- Anchors one end of a battery strap at the edge of a robot's floor plate, and shields the battery leads behind it.
- Datum: midpoint between two M4 threads in the plate, 52 mm apart on a line parallel to the guard. Heights count from the plate.
- Strap: hook-and-loop, 25 mm wide, doubled back on itself; centre 32.5 mm up, 8.5 mm inboard of the thread line. It leaves toward the batteries, within 10° of the guard's length.
- Pull: 135 N, when 5 kg of batteries meet a 5 g shock.
- Batteries slide past 35 mm from the datum along the guard, at the strap's end.
- A deck lies 67 mm up.
- Indoors. 12 a year of this hand.

The strap pulls almost along the guard, so a thin upright wall works in its stiff direction. An angle of 2 mm S355 does it: laser-cut with the slot, one bend on the brake, foot holes drilled afterwards, then paint.

The wall is 64 mm high, 3 mm under the deck, and 65 mm long. It ends 32.5 mm from the middle, short of the batteries' way. The 15 mm foot points outward, where a driver reaches its screws. The pull at 32.5 mm height makes 4.4 N m, which lifts the far screw, 58 mm from the near end of the foot's seat, with 76 N.

The slot is 4 × 27 mm, for a 25 mm strap, and stands upright near the battery end. A bridge 6 mm wide remains beyond it. As a 27 mm beam fixed at both ends it sees 135 × 27 / 12 = 304 N mm, only 27 MPa with its edges rounded. Rounded corners take the points off for hands, but they don't reach the bridge's four long edges, round which the strap bends; left square, these would chafe it. So they are rounded to 0.5 mm, and with them the rest of the slot's rim and of the outline, into which they run. This is done on both faces of the flat blank, before the bend; the foot holes are deburred after drilling, before paint.

The model, in build123d:

```python
"""Battery guard. The origin lies on the plate, in the wall's inboard face, 9.5 mm inboard of the midpoint between the threads; x points outward, y toward the batteries, z up."""

from build123d import *

CLEAR = {3: 3.4, 4: 4.5, 5: 5.5, 6: 6.6}  # ISO 273 medium
SIDES = (-1, 1)  # the guard's two ends, along y
BATTERY = (151, 94, 65)
BELT_SLOT = (4, 27)
BELT_BRIDGE = 6
GUARD_L = 65
GUARD_H = 64
GUARD_T = 2
GUARD_FOOT = 15
GUARD_SCREW = 9.5
GUARD_PITCH = 52
GUARD_EDGE = 0.5  # rounding, so that the strap doesn't chafe
GUARD_LINE = [(GUARD_FOOT, GUARD_T / 2), (GUARD_T / 2, GUARD_T / 2), (GUARD_T / 2, GUARD_H)]


def peg(d, z0, z1, mode=Mode.ADD):
    with Locations((0, 0, (z0 + z1) / 2)):
        Cylinder(d / 2, abs(z1 - z0), mode=mode)


def hole(d, z0, z1):
    peg(d, z0, z1, Mode.SUBTRACT)


def folded(line, thickness, radius, plane):
    """The section of bent sheet round its middle line; radius is that of the bends' inside."""
    with BuildSketch(plane) as section:
        with BuildLine():
            FilletPolyline(*line, radius=radius + thickness / 2)
        trace(line_width=thickness)
    return section.sketch


side = -1

section = folded(GUARD_LINE, GUARD_T, GUARD_T, Plane.XZ)
with BuildPart() as guard:
    extrude(section, amount=GUARD_L / 2, both=True)
    fillet(guard.edges().filter_by(Axis.Z).group_by(Axis.X)[-1], 4)
    fillet(guard.edges().filter_by(Axis.X).group_by(Axis.Z)[-1], 2)
    with Locations(*[(GUARD_SCREW, end * GUARD_PITCH / 2) for end in SIDES]):
        hole(CLEAR[4], 0, GUARD_T)
    with BuildSketch(Plane.YZ):
        with Locations((-side * (GUARD_L / 2 - BELT_BRIDGE - BELT_SLOT[0] / 2), BATTERY[2] / 2)):
            RectangleRounded(*BELT_SLOT, 1)
    extrude(amount=GUARD_T, mode=Mode.SUBTRACT)
    # From the long upright edges the rounding runs on round the slot and the whole outline
    fillet([edge for edge in guard.edges().filter_by(Axis.Z) if edge.length > BELT_SLOT[1] / 2], GUARD_EDGE)

result = guard.part
```
